Two plates in the thigh of a child's exoskeleton have to be held 31 mm apart, face to face: a 2 mm rail on the leg's side and a 5 mm carrier outside it, each with 4.5 mm holes for M4 screws. Three of these parts do it in each leg, 180 a year. One of the three also carries a soft sleeve, 14 mm outside and 11 mm long, starting 3 mm from the rail; the shank strikes it with about 700 N when the knee is fully bent. A 6 mm wide shank bar meets it 3 to 9 mm from the rail, and the knee bracket, flush beside the bar, meets the rest. With the shank set long the bar no longer reaches the sleeve, and the bracket strikes alone.

A plain round post is enough: 8 mm bar, sawn to 31 mm and tapped M4 at both ends. The threads are 9 mm deep, more than the screws use, and a good 8 mm stays solid in the middle.

The post under the sleeve decides the diameter. The worst case is the bracket alone, which strikes about 11.5 mm from the rail, so the bending moment there is 700 × 11.5 × 19.5 / 31 = 5.1 N m. That point lies just past the tapped hole, where a solid 8 mm post has 50 mm³, which gives 101 MPa. At the thread's end, 9 mm from the rail, an 8 mm post with a 4 mm hole has 47 mm³ and sees 84 MPa. In 7075 that leaves plenty for a harder knock. At 8 mm the post also leaves the sleeve a wall of about 3 mm. The other two posts carry less, but one kind saves mixing them up.

CAD program (build123d, mm):

```python
"""Thigh standoff."""

import math
from build123d import *

PITCH = {3: 0.5, 4: 0.7, 5: 0.8}
GEAR_FLANGE = 10
KNEE_GEAR_X = 137
RAIL_T = 2
RAIL_X = 114
CARRIER_X = KNEE_GEAR_X + GEAR_FLANGE
CUT = Mode.SUBTRACT
MIDDLE = [(0, 0)]


def rounding(before, corner, after):
    """Start, middle and end of the arc at a corner (x, y, radius)."""
    here = Vector(*corner[:2])
    if len(corner) < 3:
        return here, here, here
    back, on = (Vector(*before[:2]) - here).normalized(), (Vector(*after[:2]) - here).normalized()
    half = math.acos(back.dot(on)) / 2
    reach = corner[2] / math.tan(half)
    return here + back * reach, here + (back + on).normalized() * (corner[2] / math.sin(half) - corner[2]), here + on * reach


def outline(*points):
    """A sketch through corners (x, y) or (x, y, radius)."""
    arcs = [rounding(points[k - 1], point, points[(k + 1) % len(points)]) for k, point in enumerate(points)]
    with BuildSketch() as sketch:
        with BuildLine():
            for k, (start, middle, end) in enumerate(arcs):
                if (arcs[k - 1][2] - start).length > 1e-6:
                    Line(arcs[k - 1][2], start)
                if (end - start).length > 1e-6:
                    ThreePointArc(start, middle, end)
        make_face()
    return sketch.sketch


def discs(points, diameter):
    with BuildSketch() as sketch:
        with Locations(*points):
            Circle(diameter / 2)
    return sketch.sketch


def pad(sketch, start, end, plane=Plane.XY, mode=Mode.ADD):
    extrude(plane.offset(start) * sketch, end - start, dir=plane.z_dir, mode=mode)


def turned(*profile, at=(0, 0), plane=Plane.XY, mode=Mode.ADD):
    """Revolves corners (diameter, z) or (diameter, z, radius)."""
    origin = plane.from_local_coords(at)
    section = Plane(origin, plane.x_dir, -plane.y_dir) * outline(*[(d / 2, *rest) for d, *rest in profile])
    revolve(section, Axis(origin, plane.z_dir), mode=mode)


def tapped(points, size, mouth, end, plane=Plane.XY):
    """A blind thread, with its core hole two pitches deeper and the drill's point."""
    way, core = math.copysign(1, end - mouth), size - PITCH[size]
    floor = end + way * 2 * PITCH[size]
    for point in points:
        turned((0, mouth), (size, mouth), (size, end), (core, end), (core, floor), (0, floor + way * 0.3 * core), at=point, plane=plane, mode=CUT)


length = CARRIER_X - RAIL_X - RAIL_T
with BuildPart() as part:
    pad(discs(MIDDLE, 8), 0, length)
    tapped(MIDDLE, 4, 0, 9)
    tapped(MIDDLE, 4, length, length - 9)

result = part.part
```
